This is the lid of a spraying drone's hub and the upper half of its backbone, outdoors. Datum: hub centre, seen from above, x right, y up.
Six arm forks, every 60° from +x: M4 screws 150 and 181 out, 14 either side; each fork pushes 1.6 kN in plane. Its 8 mm hinge pin, 197 out and 11 left, must not rise. A latch hook, 14 wide, dips from 179 outwards.
Posts, M4: (±86,±50), (±48,±142).
Walls, 3 thick, inner faces 170 out at 30°, 90° and so on: 12 mm tabs, 38 off centre.
M3 threads: masts (±180,75±5.5); compass (±12,−180); dome, radius 175 at 48°, 132°, 228°, 312°; battery cover (±75,−108/−9/90).
Battery sockets 36 × 17 at (±25,133), M3 screws 13 either side in y.
Screw heads to reach below: M4 at (±102.6±7,±105±7); M5 at (±125,60), (±125,−35), (0,152).
Electronics to service, as far as the rest allows: x ±46, y −112 to 130.

The plate works in its own plane: 1.6 kN over the 28 mm between a fork's screws is 19 MPa in 3 mm sheet. Laser-cut 6061 does that, and one cut makes every opening.

The outline is a hexagon, 352 across flats, with its corners cut off at 196. They lap 3 mm over the hinge pins and shut them in. A notch 17 wide, from 178 outwards, lets each latch hook dip and still leaves part of the pin covered.

Mast and compass screws fall outside the hexagon, so three ears carry them. A hatch of 136 × 240 opens all but the last 19 mm of the electronics. It stops 7 mm short of the battery cover's screw centres and 13 mm short of the sockets.

Threads in 3 mm aluminium would be short, so those for masts, compass, dome and battery cover are clinch nuts in 4.2 holes. Holes of 8 and 12 let a driver through to the screws of legs and tank.

The model, in build123d:

```python
"""Top plate. x and y count from the hub's centre; z = 0 is the plate's underside, 20 above the arm axes."""

import math
from build123d import *

ARM_Z = 362  # arm axes over the floor; heights on the hub and the arms count from here
ARM_ANGLES = (0, 60, 120, 180, 240, 300)
SHEET = 3
CLEAR = {3: 3.4, 4: 4.5}
CLINCH_HOLE = 4.2  # M3 self-clinching nuts and standoffs
HUB_FLAT, HUB_CORNER, HUB_GAP = 176, 196, 40  # the corners of both plates lap over the ends of the hinge pins and shut them in
FLOOR = -HUB_GAP / 2
UNDERSIDE = FLOOR - SHEET
WALL_IN = 170
TAB_AT, TAB_W, TAB_PLAY = 38, 12, 0.3
SPACERS = [(sx * x, sy * y) for x, y in ((86, 50), (48, 142)) for sx in (1, -1) for sy in (1, -1)]
LEG_ACCESS_D, TANK_ACCESS_D = 8, 12  # a driver reaches the screws of legs and tank through the top plate
DOME_SCREW_R = 175
DOME_SCREW_ANGLES = (48, 132, 228, 312)
HATCH_Y, HATCH_W, HATCH_L, HATCH_R = -9, 136, 240, 20  # opening in the top plate, over the boards and the autopilot
DECK_SCREWS = [(x, y) for x in (75, -75) for y in (-108, -9, 90)]
SOCKETS = [(25, 133), (-25, 133)]
SOCKET_W = 36
SOCKET_L = 17
SOCKET_SCREW_Y = 13
MAST_X = 164
MAST_Y = 75
MAST_EAR_L, MAST_EAR_W, MAST_EAR_X = 48, 30, 193
FOOT_SCREWS = [(16, 5.5), (16, -5.5)]
COMPASS_Y = -180
COMPASS_EAR_W = 34
COMPASS_EAR_L = 18
COMPASS_SCREWS = [(0, 12), (0, -12)]
FOLD_R = 192
FORK_NOSE = 13
FORK_SCREWS = [(x, y) for x in (-42, -11) for y in (14, -14)]
LATCH_NOTCH_X = -14
LATCH_NOTCH_W = 17
SKID_X = 193
SKID_Z = 13
LEG_Y = 105
LEG_SPLAY = 15.5
LEG_SCREWS = [(x, y) for x in (7, -7) for y in (7, -7)]
SIN_SPLAY, COS_SPLAY = math.sin(math.radians(LEG_SPLAY)), math.cos(math.radians(LEG_SPLAY))
LEG_SPAN = (ARM_Z + UNDERSIDE - SKID_Z) / COS_SPLAY  # along the leg, from the hub to the skid's axis
LEG_TOP_X = SKID_X - LEG_SPAN * SIN_SPLAY
TANK_SCREWS = [(x, y) for x in (125, -125) for y in (60, -35)] + [(0, 152)]


def polar(r, angle):
    return r * math.cos(math.radians(angle)), r * math.sin(math.radians(angle))


def on_arms(points):
    """Points given from a corner of the hub, on all six arms."""
    return [tuple(Vector(FOLD_R + x, y).rotate(Axis.Z, a))[:2] for a in ARM_ANGLES for x, y in points]


def on_legs():
    return [(sx * LEG_TOP_X + x, sy * LEG_Y + y) for sy in (-1, 1) for sx in (1, -1) for x, y in LEG_SCREWS]


def foot_screw_points():
    return [(s * (MAST_X + x), MAST_Y + y) for s in (1, -1) for x, y in FOOT_SCREWS] + [(y, COMPASS_Y - x) for x, y in COMPASS_SCREWS]


def clinch_points():
    return [polar(DOME_SCREW_R, a) for a in DOME_SCREW_ANGLES] + foot_screw_points() + DECK_SCREWS


def socket_screw_points():
    return [(x, y + s * SOCKET_SCREW_Y) for x, y in SOCKETS for s in (1, -1)]


def plate_blank():
    """What both hub plates share: outline, slots for the walls, holes for forks and spacers."""
    with BuildSketch() as blank:
        RegularPolygon(HUB_FLAT, 6, major_radius=False)
        RegularPolygon(HUB_CORNER, 6, major_radius=False, rotation=30, mode=Mode.INTERSECT)
        with PolarLocations(WALL_IN + SHEET / 2, 6, 30):
            with Locations((0, TAB_AT), (0, -TAB_AT)):
                Rectangle(SHEET + TAB_PLAY, TAB_W + TAB_PLAY, mode=Mode.SUBTRACT)
        with Locations(*on_arms(FORK_SCREWS), *SPACERS):
            Circle(CLEAR[4] / 2, mode=Mode.SUBTRACT)
    return blank.sketch


with BuildPart() as plate:
    with BuildSketch():
        add(plate_blank())
        with Locations(*[(s * (MAST_EAR_X - MAST_EAR_L / 2), MAST_Y) for s in (1, -1)]):
            RectangleRounded(MAST_EAR_L, MAST_EAR_W, 5)
        with Locations((0, COMPASS_Y)):
            RectangleRounded(COMPASS_EAR_W, COMPASS_EAR_L, 4)
        with PolarLocations(FOLD_R + LATCH_NOTCH_X, 6):
            Rectangle(FORK_NOSE - LATCH_NOTCH_X, LATCH_NOTCH_W, align=(Align.MIN, Align.CENTER), mode=Mode.SUBTRACT)
        with Locations((0, HATCH_Y)):
            RectangleRounded(HATCH_W, HATCH_L, HATCH_R, mode=Mode.SUBTRACT)
        with Locations(*SOCKETS):
            Rectangle(SOCKET_W + 0.4, SOCKET_L + 0.4, mode=Mode.SUBTRACT)
    extrude(amount=SHEET)
    for d, points in ((CLINCH_HOLE, clinch_points()), (CLEAR[3], socket_screw_points()), (LEG_ACCESS_D, on_legs()), (TANK_ACCESS_D, TANK_SCREWS)):
        with Locations(*points):
            Hole(d / 2)

result = plate.part
```
